Ten air lines at 6 bar leave the valves in 6 mm tube and must branch to the gripper's cylinders in 4 mm tube. Seven lines feed four tubes each and three feed five. One device is to do all the branching.

It hangs under a flat plate from two M4 screws, which lie on a line along Y, 126 mm apart. Their midpoint is the datum. The 6 mm tubes arrive from +X and the 4 mm tubes leave downward. A tube opening in the plate begins at x = -40.5.

Use our round M5 push-in fittings with 4 mm studs: 10 mm across for 6 mm tube and 8 mm across for 4 mm tube. A key tightens them through the bore.

It rides on the robot at 5 m/s², indoors. Ten are needed a year.

Separate tees for 43 outlets would be a bush of fittings, each a possible leak. One block with a drilled gallery for each line replaces them.

The fittings set the pitches. Inlets 10 mm across sit 12 mm apart, and outlets 8 mm across sit 11 mm apart. Ten galleries and a screw at each end make the block 140 mm long. Five outlets between the end threads make it 70 mm wide, so its back stays 5.5 mm short of the tube opening.

Each gallery is 4.2 mm, the tapping drill for M5, so one drill makes both the passage and the thread's core. It runs right through and is tapped at both ends; the far end takes a screw plug. Its axis lies 6.5 mm from the mounting face, so an inlet fitting clears the plate by 1.5 mm. At 15 mm thick, the block has room for 6 mm deep outlet threads below the galleries.

Flat bar of 6061-T6 is sawn, then drilled and tapped in a jig. It is anodised black with the threads masked.

The model, in build123d:

```python
"""Manifold, drawn upside down: its mounting face lies on z = 0 and its outlets open upward."""

from build123d import *

CLEAR = {4: 4.5, 5: 5.5, 6: 6.6, 8: 9, 10: 11}  # clearance holes
NEAR_LEFT_BAR, NEAR_RIGHT_BAR, END_BARS, SIDE_FINGERS, END_FINGERS, RAIL_CLAMPS, FAR_BAR, VACUUM_BREAK = range(8)
BLOCK_T, GALLERY_D, GALLERY_Z, GALLERY_PITCH, OUTLET_PITCH, PORT_TAP = 15, 4.2, 6.5, 12, 11, 6
MANIFOLD = (70, 140)
MANIFOLD_HOLES = [(0, s * 63) for s in (-1, 1)]
MANIFOLD_LINES = {(k, port): 5 if k == SIDE_FINGERS or (k, port) == (RAIL_CLAMPS, 0) else 4 for k in (END_BARS, SIDE_FINGERS, END_FINGERS, RAIL_CLAMPS, FAR_BAR) for port in (0, 1)}
UP = (Align.CENTER, Align.CENTER, Align.MIN)


def galleries(lines):
    """For each line of an air block: the y of its gallery and the x of its outlets."""
    return {line: (((len(lines) - 1) / 2 - row) * GALLERY_PITCH, [(k - (count - 1) / 2) * OUTLET_PITCH for k in range(count)]) for row, (line, count) in enumerate(lines.items())}


size = MANIFOLD
lines = MANIFOLD_LINES
screws = MANIFOLD_HOLES

(a, b), rows = size, galleries(lines).values()
with BuildPart() as block:
    Box(a, b, BLOCK_T, align=UP)
    with Locations(*[Plane((s * a / 2, y, GALLERY_Z), z_dir=(s, 0, 0)) for y, _ in rows for s in (-1, 1)]):
        CounterBoreHole(GALLERY_D / 2, 5 / 2, PORT_TAP)
    with Locations(*[(x, y, BLOCK_T) for y, outlets in rows for x in outlets]):
        CounterBoreHole(GALLERY_D / 2, 5 / 2, PORT_TAP, depth=BLOCK_T - GALLERY_Z)
    with Locations(*screws):
        Hole(CLEAR[4] / 2)

result = block.part
```
